We need a spacer that holds up one front corner of a robot's plastic top cover and takes its screw. It stands on a 3 mm steel frame sheet, over a 6.6 mm hole. The cover's underside lies 8 mm above that sheet. The cover is 4 mm thick, has a 14 mm hole, and may sit up to 4 mm off centre in any direction. The screw is M6 × 12 with a 25 mm captive washer. Someone may lean on the cover with 500 N, in the worst case all on this one point. The frame is welded steel and is coated afterwards; damp air reaches it. Two go in each robot, 400 a year.

The height is given by the gap, 8 mm. What is left to choose is the diameter. When the cover sits 4 mm off centre, the far edge of its hole lies 7 + 4 = 11 mm from the screw. A 30 mm boss reaches 15 mm, so 4 mm of plastic still rests on steel all round.

Under 500 N the ring between 14 and 30 mm presses on the cover with 0.9 MPa, which ABS bears easily.

I saw it from round S235 bar and tap it M6 right through. The screw has 12 − 4 = 8 mm left under the cover, so it fills the whole thread. Mild steel welds straight on to the frame sheet, and is coated with it. A plug keeps the coating out of the thread, which would otherwise jam the screw; the bare thread is greased against the damp when the screw goes in. Nothing needs turning: the saw gives both faces.

The model, in CadQuery:

```python
"""Deck boss."""

import cadquery as cq

WALL = 4  # formed ABS covers
TOP_Z = 905
HEADER_Z = 890
HEADER_T = 3

boss = (
    cq.Workplane("XY")
    .circle(30 / 2)
    .circle(6 / 2)
    .extrude(TOP_Z - WALL - HEADER_Z - HEADER_T)
)

result = boss
```
